When a robot hand carries a load on hooked fingers, the handle rests on the palm side of each second link, on this soft pad, with 20 N. The link runs along z between hinges along y at z = 0 and z = 25, with x toward the back: its frame is 16.8 mm wide up to z = 11 and 14.4 mm above, reaches x = -6.85 from z = 9.7 to 16.45 and falls back beyond, and has a cover's two clips, 3.8 mm wide, on its sides at z = 16.75 down to x = -2.4. The pad meets that cover at x = 3, where the finger is 19 mm wide, the link before comes up against its lower end as that hinge folds by 105°, the next link turns within 4.8 mm of the upper hinge, and 2,500 a year go into dry rooms.

The frame leaves little depth, so the pad is a channel of silicone that wraps its palm side and flanks. It is 1.15 mm thick under the handle, about 2.2 mm at the sides, and about 1 mm beside the wider fork. The frame backs its full depth from z = 11 to 16.45: over this field of about 5.5 x 10 mm, 20 N is 0.36 MPa, which soft rubber bears while it still grips.

Folding sets the ends. Below z = 8.6 the palm side is cut back to x = -4.8 and rounded about the hinge, so that the link before can close against it. The upper end stops 5.3 mm from its hinge, 0.5 mm clear of the next link. From z = 17.2 on the flanks narrow with the cover. If the palm side drew in with them, it would thin to 0.08 mm at that end, and above about z = 18.8 it would be open at the channel's two corners: such an edge won't mould whole, and tears. So the palm side stays at x = -8 right up to the end, which leaves 1.15 mm in the middle and 0.5 mm at the corners, and still clears the next link's own pad by 0.3 mm when that link is folded by 90°.

Compression moulding suits such a thin part without holes. Two notches clear the cover's clips, so the cover still comes off with the pad in place, and 0.1 mm is left along their seam. Fine lines, 0.3 mm wide and 0.2 deep, run round the field.

CAD program (CadQuery, mm):

```python
"""Middle pad."""

import math
import cadquery as cq

MIDDLE = 25
CHEEK_OUT = 7.2
EAR_OUT = 8.4
MOTOR_FACE = 6.45
MOTOR_SCREW_AT = 1.8
FRAME_PALM = 6.85
FRAME_BEVEL = 12.1
FORK_TOP = 11
HALF_WIDTH, SKIN_BACK, SKIN_PALM, SEAM, FLANK_FOOT = 9.5, 9.8, -8, 3, -2.5
BACK_FULLNESS = 2.4
PALM_FULLNESS = 2.8
LOBE_R, JOINT_GAP, RAKE = 4.8, 0.5, 48  # the lobe round a hinge, and the slant of the gap from it to the back
NOSE_BAND, NOSE_END, NOSE_SIDE, NOSE_TOP, NOSE_RAKE = 7.8, 5, 1.2, 1.65, 0.85  # the bevelled end that slips under the next cover
ROOT_SWELL, PAD_LINE_AT, LOBE_LINE_AT, LINE_W, LINE_DEPTH = 0.45, 8.5, -3.4, 0.3, 0.2  # the band at a middle cover's root; the seams round a pad's field, from the hinges
CLIP_W = 3.8
DRAFT = math.tan(math.radians(1))
RAKE_SLOPE = math.tan(math.radians(RAKE))


def outline(*corners):
    """A closed side view through corners (x, z) or (x, z, radius)."""
    points, runs = [cq.Vector(*c[:2]) for c in corners], []
    for k, (corner, p) in enumerate(zip(corners, points)):
        if len(corner) == 2:
            runs.append([p])
            continue
        a, b = (points[k - 1] - p).normalized(), (points[(k + 1) % len(points)] - p).normalized()
        half = math.acos(a.dot(b)) / 2
        back = corner[2] / math.tan(half)
        runs.append([p + a * back, p + (a + b).normalized() * (corner[2] / math.sin(half) - corner[2]), p + b * back])
    at = runs[-1][-1]
    side = cq.Workplane("XZ").moveTo(at.x, at.y)
    for run in runs:
        if (run[0] - at).Length > 1e-6:
            side = side.lineTo(run[0].x, run[0].y)
        if len(run) == 3:
            side = side.threePointArc((run[1].x, run[1].y), (run[2].x, run[2].y))
        at = run[-1]
    return side.close()


def arch(half, foot, crown, fullness, count=10):
    """Evenly spaced points (x, y) of half a superellipse, which leans in from its feet for draft."""
    turns = [k * math.pi / 400 for k in range(401)]
    rise = [abs(math.sin(t)) ** (2 / fullness) if 0 < k < 400 else 0 for k, t in enumerate(turns)]
    fine = [cq.Vector(foot + (crown - foot) * r, -(half - DRAFT * abs(crown - foot) * r) * math.copysign(abs(math.cos(t)) ** (2 / fullness), math.cos(t))) for t, r in zip(turns, rise)]
    run = [0]
    for a, b in zip(fine, fine[1:]):
        run.append(run[-1] + (b - a).Length)
    points = [fine[0]]
    for k in range(1, count):
        s = run[-1] * k / count
        i = sum(r <= s for r in run) - 1
        points.append(fine[i] + (fine[i + 1] - fine[i]) * ((s - run[i]) / (run[i + 1] - run[i])))
    return [*points, fine[-1]]


def arch_edge(points, z, slope=0):
    """The spline through an arch at height z, raked by slope from its feet."""
    step, way = (points[1] - points[0]).Length, math.copysign(1, points[1].x - points[0].x)
    ends = [cq.Vector(way * side, DRAFT, way * side * slope) * step for side in (1, -1)]
    through = [cq.Vector(p.x, p.y, z + slope * (p.x - points[0].x)) for p in points]
    return cq.Edge.makeSpline(through, tangents=ends, parameters=list(range(len(points))), scale=False)


def finger_section(z, half, back, slope=0, palm=SKIN_PALM):
    """A finger's outline: arched back, flat flanks, rounded palm side."""
    waist = half - 0.6 * DRAFT * (SEAM - FLANK_FOOT)
    flanks = [cq.Edge.makeLine(cq.Vector(SEAM, side * half, z), cq.Vector(FLANK_FOOT, side * waist, z)) for side in (1, -1)]
    under = arch_edge(arch(waist, FLANK_FOOT, palm, PALM_FULLNESS), z)
    return cq.Wire.assembleEdges([arch_edge(arch(half, SEAM, back, BACK_FULLNESS), z, slope), flanks[0], under, flanks[1]])


def link_body():
    """The skin of the middle link."""
    rows = [
        (-9, 0, 0, 0),
        (-4.2, RAKE_SLOPE, 0, 0),
        (-0.5, RAKE_SLOPE, 0, -ROOT_SWELL),
        (MIDDLE - NOSE_BAND, NOSE_RAKE, 0, 0),
        (MIDDLE - NOSE_END, RAKE_SLOPE, NOSE_SIDE, NOSE_TOP),
        (MIDDLE + 7, 0, NOSE_SIDE, NOSE_TOP),
    ]
    # a middle link's palm side stays level, or its pad would run out to nothing over the frame
    sections = [finger_section(z, HALF_WIDTH - side, SKIN_BACK - top, slope) for z, slope, side, top in rows]
    return cq.Workplane(obj=cq.Solid.makeLoft(sections, True))


def lobe_line(r):
    """Corners (x, z) of the gap at a hinge, from the back down the rake and round under the pivot."""
    x = r * math.tan(math.radians(RAKE / 2))
    return [(12, -r + (12 - x) * RAKE_SLOPE), (x, -r, r)]


def nose_line(length):
    """Corners (x, z) of a link's end that faces a lobe."""
    r = LOBE_R + JOINT_GAP
    return [(c[0], length + c[1], *c[2:]) for c in lobe_line(r) + [(-9, -r)]]


def link_profile():
    """The side view to which the link's skin is trimmed."""
    return outline(*nose_line(MIDDLE), (-9, 11.7), (-LOBE_R, 8.6, 2), (-LOBE_R, -LOBE_R, LOBE_R), *lobe_line(LOBE_R)[::-1])


def channel(half, height):
    """A bevelled channel, open toward the back."""
    bevel = FRAME_BEVEL + 0.05
    corners = [(-FRAME_PALM, bevel - FRAME_PALM), (half - bevel, half), (12, half)]
    corners += [(x, -y) for x, y in reversed(corners)]
    return cq.Workplane("XY", origin=(0, 0, -12)).polyline(corners).close().extrude(height)


def pad_room():
    """What the link's frame, fork and clips take from its pad."""
    z = MIDDLE - MOTOR_FACE - MOTOR_SCREW_AT  # height of the screw pair that holds the link's motor
    clips = cq.Workplane("XY", origin=(-2.6, 0, z)).box(14.6, 2 * EAR_OUT + 0.2, CLIP_W + 0.3, centered=(False, True, True))
    return channel(CHEEK_OUT + 0.05, 60).union(clips).union(channel(EAR_OUT + 0.05, 12.1 + FORK_TOP))


def pad_field(more):
    """The pad's field, grown by more, right through the finger."""
    start, end = LOBE_LINE_AT - more, MIDDLE - PAD_LINE_AT + more
    edge, r = SEAM + 0.3 + more, 2.8 + more
    return outline((-12, start), (edge, start, r), (edge, end, r), (-12, end)).extrude(12, both=True)


def pad_lines():
    """The fine seams that run round a pad near each end, and turn into the cover's edge."""
    section = finger_section(-8, HALF_WIDTH - LINE_DEPTH, SKIN_BACK, palm=SKIN_PALM + LINE_DEPTH)
    floor = cq.Solid.extrudeLinear(section, [], cq.Vector(0, 0, 50))
    return pad_field(LINE_W / 2).cut(pad_field(-LINE_W / 2)).cut(floor)


cover_side = cq.Workplane("YZ", origin=(SEAM - 0.08, 0, 0)).rect(40, 100).extrude(20)

result = (
    link_body()
    .intersect(link_profile().extrude(12, both=True))
    .cut(cover_side)
    .cut(pad_room())
    .cut(pad_lines())
)
```
